A cup of hot liquid, with a chicken standing on it, must lock to a grill pan by a short turn. This part sits under the cup and does the hooking; 50,000 are needed a year.

Datum: the flat underside of the cup's floor, 0.6 mm thick and flat to radius 28 mm.
- The pan's seat lies below, 0.8 mm thick. Two opposed slots in it have entries 15 mm wide, from radius 18.5 to 28 mm, leading into curved tracks from 18.5 to 24 mm.
- The part rests on the seat and passes on 25 N. It must set the seat 0.75 to 1.0 mm below the datum, as two springs 0.75 mm thick when flat lie there too, between radii 22.5 and 27.5 mm, centred 90° from the hooks' line.
- Vertical play once hooked: 0.1 to 0.3 mm.
- A tilted pan pulls 15 N on each hook.
- The grate is 5.6 mm below the seat's underside.
- The cup must stay leakproof.

A 40 mm disc of 0.8 mm 304 stainless carries the bird on the seat and is just thicker than the flattened springs. Two opposed tabs, 12 mm wide, step down at 45° to feet that end at radius 26.5 mm. That leaves 1.5 mm all round in the entries, and 2.5 mm of hook under the tracks' lips.

The feet's upper faces are 1.0 mm below the disc, so the 0.8 mm seat has 0.2 mm of play. Their undersides are 1.8 mm below the disc, well clear of the grate.

With 15 N at the very tip, 6.5 mm from the disc's rim, the root sees 15 × 6.5 / (12 × 0.8² / 6) = 76 MPa, which 304 stands even hot.

A progressive die frees the tabs and steps them down, with inside radii of one thickness. The feet turn outward, which leaves the disc's rim and the tabs' roots open to a laser: one closed seam joins and seals the plate without piercing the cup.

CAD program (CadQuery, mm):

```python
"""Lock plate. Contact disc with two tabs that step down to outward feet.

z = 0 is the disc's underside, z points up; the datum, the underside of the cup's floor, is at z = 0.8.
"""

from math import radians, tan
import cadquery as cq

PAN_T = 0.8  # the pan's seat, which the feet hook under
PLATE_D, PLATE_T, TAB_W, LEG_SLOPE = 40, 0.8, 12, 45
FOOT_R, FOOT_CORNER = 26.5, 1
LOCK_PLAY = 0.2  # the click springs lift the empty cup by this until its feet bear; a bird presses the plate down on the seat
LEG_H = LOCK_PLAY + PAN_T + PLATE_T

miter = PLATE_T * tan(radians(LEG_SLOPE / 2))
knee = PLATE_D / 2 + miter
heel = knee + LEG_H / tan(radians(LEG_SLOPE))
foot_end = FOOT_R + FOOT_CORNER  # trimmed to FOOT_R by the round outline

Nearest = cq.selectors.NearestToPointSelector
inner_bends = Nearest((knee, 0, 0)) + Nearest((heel + miter, 0, PLATE_T - LEG_H))
outer_bends = Nearest((knee + miter, 0, PLATE_T)) + Nearest((heel, 0, -LEG_H))

tabs = (
    cq.Workplane("XZ")
    .polyline([
        (0, 0),
        (knee, 0),
        (heel, -LEG_H),
        (foot_end, -LEG_H),
        (foot_end, PLATE_T - LEG_H),
        (heel + miter, PLATE_T - LEG_H),
        (knee + miter, PLATE_T),
        (0, PLATE_T),
    ])
    .close()
    .extrude(TAB_W / 2, both=True)
    .edges(inner_bends).fillet(PLATE_T)
    .edges(outer_bends).fillet(2 * PLATE_T)
    .mirror("YZ", union=True)
    .intersect(cq.Workplane("XY").circle(FOOT_R).extrude(2 * LEG_H, both=True))
    .edges("|Z")
    .filter(lambda edge: abs(edge.Center().y) > FOOT_CORNER)
    .fillet(FOOT_CORNER)
)

disc = cq.Workplane("XY").circle(PLATE_D / 2).extrude(PLATE_T)
plate = tabs.union(disc)

result = plate
```
